- Joins the two halves of a drone arm's folding joint, and gives enough drag that a folded arm stays where it is put.
- Datum: the pin's upright axis, z = 0 at the joint's middle.
- Moving eye: 6 mm bore, z = −8 to 8, with a 1 mm friction washer on each side.
- Fixed fork: lower leg bored 6 mm, z = −23.3 to −9; upper leg bored 8 mm, z = 9.4 to 23.3. Its top has a pocket, floor at z = 20.9, with a flat wall 4.56 mm from the axis. Nothing may stand above z = 23.3.
- Below the fork: a 1 mm washer, disc springs 2.6 mm high pressing with 1 kN, and an M5 lock nut 6.2 mm high.
- The folded outer arm weighs about 14 N at 0.39 m, on ground sloping up to 20°.
- In flight the arm pulls the eye sideways with up to 1.2 kN.
- Wet, gritty. 1,200 a year.

On a 20° slope the folded arm turns with 14 × 0.39 × sin 20° = 1.9 N m. With 1 kN, a friction of 0.3 and mean radii of 4.5 mm at the lower washer and 3.5 mm at the pin's shoulder, the joint drags with at least 2.4 N m, so it holds.

For that, the springs must squeeze the eye and not just the fork. The pin therefore steps from 5.94 to 7.94 mm at z = 9, and this shoulder draws the upper washer down on the eye. The 2 mm head must not bottom first, so it floats 0.4 mm above its pocket. A flat on it, 4.5 mm from the axis, stops the pin turning and working the nut loose.

The M5 thread ends 11.5 mm below the fork, which passes washer, springs and nut with 1.7 mm to spare. Its core carries 1,000 / 14.2 = 70 MPa.

It is turned from 303 stainless, which cuts freely and needs no coat on its running faces. The flat is milled afterwards.

The part in CadQuery (millimetres):

```python
"""Hinge pin."""

import cadquery as cq

LEAD_IN = 0.5
RUN = 0.06  # play of a pin that turns
LAND_Z = 23.3
KNUCKLE_R = 6
KNUCKLE_W = 16
PIN_D = 6
PIN_STEP_D = 8
PIN_HEAD_T = 2
PIN_FLAT = 4.5
PIN_TAIL = 11.5
DRAG_T = 1


def pin_profile():
    """From the tip of the M5 thread to the head."""
    r, step, head, c = (PIN_D - RUN) / 2, (PIN_STEP_D - RUN) / 2, KNUCKLE_R, LEAD_IN
    tip, neck, shoulder, under = -LAND_Z - PIN_TAIL, 1 - LAND_Z, KNUCKLE_W / 2 + DRAG_T, LAND_Z - PIN_HEAD_T
    return [(2.5 - c, tip), (2.5, tip + c), (2.5, neck), (r, neck + c), (r, shoulder), (step, shoulder), (step, under), (head, under), (head, LAND_Z - c), (head - c, LAND_Z)]


profile = pin_profile()
pin = (
    cq.Workplane("XZ")
    .polyline([(0, profile[0][1]), *profile, (0, LAND_Z)])
    .close()
    .revolve(360, (0, 0, 0), (0, 1, 0))
)
flat = (
    cq.Workplane("XY")
    .box(2 * KNUCKLE_R, KNUCKLE_R, LAND_Z, centered=(True, False, False))
    .translate((0, -PIN_FLAT - KNUCKLE_R, 0))
)

result = pin.cut(flat)
```
